On the nose of a rescue drone, a clear camera hood has to be pressed evenly onto its gasket and shielded at the sides from knocks. 500 a year; sun and salt water.

With the nose face as z = 0, z ahead, x across and y up, in mm:

- Hood flange: 91 x 62, front face at z 3.9, with a small gate stub at one end. A gasket of 92 x 62 lies under it.
- Hood body: 65 wide in x, round with radius 28 about an axis along x at z 23, and reaching about 28.4 above and below the middle at its foot, where a fillet of 0.5 joins it to the flange.
- Four M3 screws at 78 x 46 go through to rivet nuts in the hull. Stops under the flange land on these nuts and set the gasket's squeeze.
- The hull's flat face is 114 x 67.
- The camera looks through the hood from 30° up to 90° down, and nothing may stand in its view.

Four screws must press a thin flange evenly, so the frame needs stiffness between them. Its face is 2.4 mm thick, and a collar 4 mm high runs round the hood's foot.

ASA keeps its colour in sun. Injection moulding suits the thin walls and the yearly 500.

The plate is 96 x 66 mm. A skirt 1.7 mm thick covers the edges of flange and gasket and ends 0.4 mm short of the hull, so the clamping force goes into the flange and not past it through the skirt. Inside, it leaves 0.74 mm at the flange's ends for the gate's stub.

The camera swings up and down but not sideways. So the shields are two cheeks at the hood's ends only, 2.5 mm thick at the foot and, with draft on both faces, 1.5 mm at the tip. They follow its curve to z = 51, and two gussets brace each one. The hood's front stays bare and can be scratched. The opening clears the hood's walls by nearly 0.4 mm a side and widens ahead for draft. Its rear edge has a chamfer of 0.5 mm all round, which clears the fillet at the hood's foot. That fillet would reach 0.1 mm under a sharp edge: with the frame 0.2 mm off centre, as its screw holes allow, the edge would ride 0.1 mm up the fillet and the flange wouldn't be pressed evenly.

CAD program (CadQuery, mm):

```python
"""Camera frame."""

import math
import cadquery as cq

ROOT = 0.5  # fillet in the inside corners of the mouldings
CLEAR = {2: 2.4, 3: 3.4, 4: 4.5}
FRAME_W, FRAME_H, FRAME_T, FRAME_CORNER, FRAME_SKIRT = 96, 66, 2.4, 7, 1.7
POD_SCREW_PITCH = (78, 46)
POD_GASKET_SET = 2.1
HOOD_HALF = 32.5
HOOD_R = 28
HOOD_WALL = 1.8
CHEEK_T, COLLAR_H, GUSSET_Y = 2.5, 4, 7
TILT_Z = 23
FRAME_FOOT, FRAME_Z = 0.4, POD_GASKET_SET + HOOD_WALL
FRAME_FACE = FRAME_Z + FRAME_T


def slope(degrees):
    return math.tan(math.radians(degrees))


def arch(radius, foot, x0, x1, draft=0):
    """A block from x0 to x1 that is round about the tilt axis and stands on z = foot."""
    a = math.radians(draft)
    top, base = (radius * math.cos(a), TILT_Z + radius * math.sin(a)), radius / math.cos(a) + (TILT_Z - foot) * math.tan(a)
    return (
        cq.Workplane("YZ", origin=(x0, 0, 0))
        .moveTo(*top)
        .threePointArc((0, TILT_Z + radius), (-top[0], top[1]))
        .lineTo(-base, foot)
        .lineTo(base, foot)
        .close()
        .extrude(x1 - x0)
    )


def drafted(width, height, corner, z0, z1, draft):
    """A block with that plan at z0, narrowing toward z1."""
    plans = []
    for z in (z0, z1):
        less = abs(z - z0) * slope(draft)
        plan = cq.Sketch().rect(width - 2 * less, height - 2 * less).vertices().fillet(corner - less)
        plans.append(plan.moved(cq.Location((0, 0, z))))
    return cq.Workplane("XY").placeSketch(*plans).loft(ruled=True)


def frame_hollow():
    return drafted(FRAME_W - 2 * FRAME_SKIRT, FRAME_H - 2 * FRAME_SKIRT, FRAME_CORNER - FRAME_SKIRT, FRAME_FOOT, FRAME_Z, 1)


window = HOOD_HALF + 0.3
cheek = window + CHEEK_T
cheeks = arch(HOOD_R, FRAME_Z, -FRAME_W / 2, FRAME_W / 2, 1).intersect(
    drafted(2 * cheek, 2 * FRAME_H, 3, FRAME_Z, 3 * TILT_Z, 0.6)
)
gusset = (
    cq.Workplane("XY", origin=(cheek - 1, 0, FRAME_FACE))
    .rect(FRAME_W / 2 - 1.5 - cheek + 1, 1.8, centered=(False, True))
    .workplane(offset=9)
    .rect(0.5, 1.5, centered=(False, True))
    .loft(ruled=True)
)
frame = (
    drafted(FRAME_W, FRAME_H, FRAME_CORNER, FRAME_FOOT, FRAME_FACE, 1)
    .faces(">Z")
    .edges()
    .fillet(1)
    .cut(frame_hollow())
    .union(drafted(2 * cheek + 1, 2 * HOOD_R + 5.4, 3, FRAME_Z + 1, FRAME_FACE + COLLAR_H, 1))
)
# Foot of the collar
frame = frame.edges(
    cq.selectors.BoxSelector(
        (-cheek - 1, -HOOD_R - 3, FRAME_FACE - 0.1),
        (cheek + 1, HOOD_R + 3, FRAME_FACE + 0.1),
    )
).fillet(ROOT)
frame = frame.union(cheeks)
for y in (GUSSET_Y, -GUSSET_Y):
    for turn in (0, 180):
        frame = frame.union(gusset.rotate((0, 0, 0), (0, 0, 1), turn).translate((0, y, 0)))
frame = frame.cut(drafted(2 * window, 2 * HOOD_R + 1.4, 0.5, FRAME_Z - 1, 3 * TILT_Z, -0.6))
# Chamfer on the opening's rear edge, clear of the fillet at the hood's foot
frame = frame.cut(
    drafted(2 * (window + 1 + ROOT), 2 * (HOOD_R + 1.7 + ROOT), 1.5 + ROOT, FRAME_Z - 1, FRAME_Z + ROOT, 45)
)
frame = (
    frame.copyWorkplane(cq.Workplane("XY", origin=(0, 0, FRAME_FACE)))
    .rarray(*POD_SCREW_PITCH, 2, 2)
    .hole(CLEAR[3])
)

result = frame
```
